- Outer guard on each side of a quadcopter's nose camera. It also serves as a landing skid. Two per craft, 2,000 a year.
- Datum, side view: x toward the tail from the frame centre, z up from the ground, mm.
- Lower deck: 1.5 thick, underside at z 4, front edge at x −38.5. Nose blows go into this edge.
- Upper deck: underside at z 25.5, with a pocket open to the front that ends at x −26.4. It's screwed down last and can spring a little.
- Cross posts with M3 threads: (−56.1, 35.3) and (−65.4, 8.4).
- The inner face lies on a plate that holds the camera at (−56.2, 21). The camera's side screws, up to 3 above and below that point and moving 0.4 forward and 4.1 back, must be reached from outside. This camera plate is screwed to the same posts, and its tab sits in a slot in the lower deck, which keeps plate and guard from sliding off forward.
- The lens reaches x −66.7 at z 24 and must stay behind the guard.

The guard has to sit on both decks with little mass, so it grips their edges instead of using brackets. It is routed from 1.5 mm phenolic sheet in one set-up, and one shape serves both sides.

A jaw 1.6 mm high slides over the 1.5 mm lower deck until its end meets the deck's front edge. A nose blow passes straight through that face. The shoulder at the back reaches z 25.7, 0.2 mm above the upper deck's seat, so screwing that deck down clamps the guard. Reliefs of 0.6 mm radius in the jaw's and shoulder's corners let these faces bear flat.

The nose is an arc of 26.5 mm radius which passes 0.9 mm ahead of the lens at z 24. Lobes of 3.5 mm radius surround the post holes. One large window opens the way to the camera's screws and saves mass. The lower edge is rounded where it meets the ground.

CAD program (build123d, mm):

```python
"""Cage plate. Drawn flat: its y is the height above the skid. Its jaw is pushed on the bottom plate from the front, and the top plate presses on its shoulder.

That pressure tips the cage back until its tail is hard on the top plate and the camera plate's tab hard on the front of its slot."""

from build123d import *

PLATE_T = 1.5                           # bottom, top, cage and camera plates
MID_T = 2
ARM_T = 4
SHORT_STANDOFF = 14
BOTTOM_Z = 4                            # underside of each deck
ARM_Z = BOTTOM_Z + PLATE_T
MID_Z = ARM_Z + ARM_T
STANDOFF_Z = MID_Z + MID_T
TOP_Z = STANDOFF_Z + SHORT_STANDOFF
BLEND_R = 1.5                           # where a lobe meets an edge
SLIP = 0.1                              # play of the stiff jaws, tabs and steps on the bottom plate, which go on by hand
RELIEF_R = 0.6                          # in the corners of these, so that their ends bear flat
M3_HOLE = 3.2
CROSS_TOP, CROSS_LOW = (-56.1, 35.3), (-65.4, 8.4)
CROSS_LOBE = 3.5
NOSE_CENTRE, NOSE_R = (-42.6, 15.1), 26.5
STOP_X = -38.5                          # the bottom plate's front edge: the cage plates butt on it, and it takes a blow on the nose
CAGE_TAIL_X = -26.4                     # butts on the end of the top plate's pocket
SHOULDER_X = -22.8                      # end of the shoulder under the top plate
PRELOAD = 0.2                           # the shoulder stands so much higher than the standoffs, and the deck screws spring the top plate over it
JAW_LOW, JAW_HIGH, SHOULDER_Z = BOTTOM_Z - SLIP, ARM_Z, TOP_Z + PRELOAD
CAGE_EDGE = [(-56, 37.8, 0), (CAGE_TAIL_X, 28, 0.6), (CAGE_TAIL_X, SHOULDER_Z, 0), (SHOULDER_X, SHOULDER_Z, 0.3), (SHOULDER_X, 23, 1), (CAGE_TAIL_X, 21, 2),
             (-32.5, 21, 3), (-36.2, 10.8, 1), (-34.4, 9.3, 1), (-34.6, JAW_HIGH, 0.5), (STOP_X, JAW_HIGH, 0), (STOP_X, JAW_LOW, 0), (-33.4, JAW_LOW, 0.5),
             (-33.4, 3.1, 0.3), (-39.5, -0.9, 12), (-66, 5.7, 0)]
CAGE_WINDOW = [(-55.9, 30.8, 1), (-60.6, 25.5, 10), (-63.8, 17.5, 12), (-62.3, 11, 0.9), (-45, 6.9, 1.5), (-40.3, 22.6, 1.5)]


def rounded(corners):
    """A face through corners (x, y, radius)."""
    with BuildSketch(mode=Mode.PRIVATE) as face:
        Polygon(*[(x, y) for x, y, _ in corners], align=None)
        for x, y, r in corners:
            if r:
                fillet(face.vertices().sort_by_distance((x, y, 0))[0], r)
    return face.sketch


def inside_corners(face):
    """The sharp inside corners of a face's outer edge."""
    edges, found = face.outer_wire().edges(), []
    for vertex in face.outer_wire().vertices():
        p = Vector(vertex)
        a, b = [e % 0 if (e @ 0 - p).length < 1e-5 else -(e % 1) for e in edges if min((e @ t - p).length for t in (0, 1)) < 1e-5]
        if (a + b).length > 0.02 and not face.is_inside(p + (a + b).normalized() * 0.05):
            found.append(vertex)
    return found


def cage_profile(edge):
    """The curved nose and the two lobes that cage plates and camera plates share, ahead of the given edge."""
    with BuildSketch(mode=Mode.PRIVATE) as nose:
        with Locations(NOSE_CENTRE):
            Circle(NOSE_R)
        Polygon(edge[0][:2], (NOSE_CENTRE[0] - 2 * NOSE_R, edge[0][1]), (NOSE_CENTRE[0] - 2 * NOSE_R, CROSS_LOW[1]), CROSS_LOW, edge[-1][:2], NOSE_CENTRE, align=None, mode=Mode.INTERSECT)
    with BuildSketch(mode=Mode.PRIVATE) as profile:
        add([nose.sketch, rounded(edge)])
        with Locations(CROSS_TOP, CROSS_LOW):
            Circle(CROSS_LOBE)
        fillet([corner for corner in inside_corners(profile.face()) if corner.X < NOSE_CENTRE[0]], BLEND_R)
    return profile.sketch


with BuildPart() as plate:
    with BuildSketch():
        add(cage_profile(CAGE_EDGE))
        with Locations((STOP_X + RELIEF_R, JAW_LOW), (STOP_X + RELIEF_R, JAW_HIGH), (CAGE_TAIL_X + RELIEF_R, SHOULDER_Z)):
            Circle(RELIEF_R, mode=Mode.SUBTRACT)
        add(rounded(CAGE_WINDOW), mode=Mode.SUBTRACT)
    extrude(amount=PLATE_T)
    with Locations(CROSS_TOP, CROSS_LOW):
        Hole(M3_HOLE / 2)

result = plate.part
```
